The open end of a glass syringe barrel needs a fitting that lets it float in its clamp, because a rigid grip would bend the glass.

Datum: the clamp's back wall, with x toward the barrel.

- Clamp seat: 11.2 mm wide, 11.0 mm high when closed, from x = 0 to 4.5. Its screws act at x = 1.5. Metal must not touch metal, and the barrel must be free to slide a little as it warms.
- Support: a silicone O-ring, 9.5 mm bore and 1 mm cord.
- Barrel: 8 mm outside, its end at x = 2.7, bonded with flexible epoxy.
- A piston of 5.05 mm must pass through at assembly.
- The barrel's other end piece is 10.6 mm across; both lie in one V-block while the glue cures.
- Load: a few newtons sideways.
- 500 a year; occasional splashes of buffer or dilute acid.

The V-block settles the outside at 10.6 mm. This leaves 0.3 mm at the sides of the seat and 0.2 mm above and below, so only the O-ring touches. The rear face stands 0.4 mm off the back wall, which is the room to slide.

Splashes call for stainless steel 304, passivated. Outside, groove and socket are turned in one chucking, so glass and O-ring share an axis.

The groove is 1.3 mm wide with a 9.5 mm root, and squeezes the ring 15 % at the sides and 25 % under the closed cap. It lies behind the glass socket, where 2 mm of metal remains under it; over the socket there would be 0.7 mm. It is centred at x = 1.7, close to the clamp screws.

The socket is 8.1 mm across, for a 0.05 mm glue line, and 2.9 mm deep. A 5.5 mm eye lets the piston through. The front ends in a 9.7 mm nose.

CAD program (CadQuery, mm):

```python
"""Rear collar; here x = 0 is its rear face, which stands 0.4 mm from the clamp's back wall."""

import cadquery as cq

LEAD_IN = 0.3
SEAT_D = 11.2
BARREL_SOCKET_D = 8.1
END_FLOAT, END_CHAMFER = 0.3, 0.3                        # room round both steel ends in their seats; the closed rear cap leaves 0.2 of it
END_D = SEAT_D - 2 * END_FLOAT
COLLAR_NOSE_D, COLLAR_NOSE_L = 9.7, 1.2
COLLAR_L, COLLAR_FLOOR, COLLAR_EYE_D = 5.2, 2.3, 5.5
COLLAR_RING_BORE, COLLAR_RING_X = 9.5, 1.3               # silicone of 50 Shore A, squeezed 15% at the sides and 25% by the closed cap
RING_GROOVE_W = 1.3


def half_section(*points, plane="XY"):
    """The half section of a round piece, from (place along the axis, diameter)."""
    return cq.Workplane(plane).polyline([(x, d / 2) for x, d in points]).close()


def ring_groove(x, d, root):
    """The corners of an O-ring's groove in a half section."""
    rear, front = x - RING_GROOVE_W / 2, x + RING_GROOVE_W / 2
    return (rear, d), (rear, root), (front, root), (front, d)


step = COLLAR_L - COLLAR_NOSE_L
collar = half_section(
    (0, COLLAR_EYE_D + 2 * LEAD_IN), (0, END_D - 2 * END_CHAMFER), (END_CHAMFER, END_D), *ring_groove(COLLAR_RING_X, END_D, COLLAR_RING_BORE),
    (step, END_D), (step, COLLAR_NOSE_D), (COLLAR_L, COLLAR_NOSE_D),
    (COLLAR_L, BARREL_SOCKET_D + 2 * LEAD_IN), (COLLAR_L - LEAD_IN, BARREL_SOCKET_D), (COLLAR_FLOOR, BARREL_SOCKET_D),
    (COLLAR_FLOOR, COLLAR_EYE_D), (LEAD_IN, COLLAR_EYE_D)).revolve(360, (0, 0, 0), (1, 0, 0))

result = collar
```
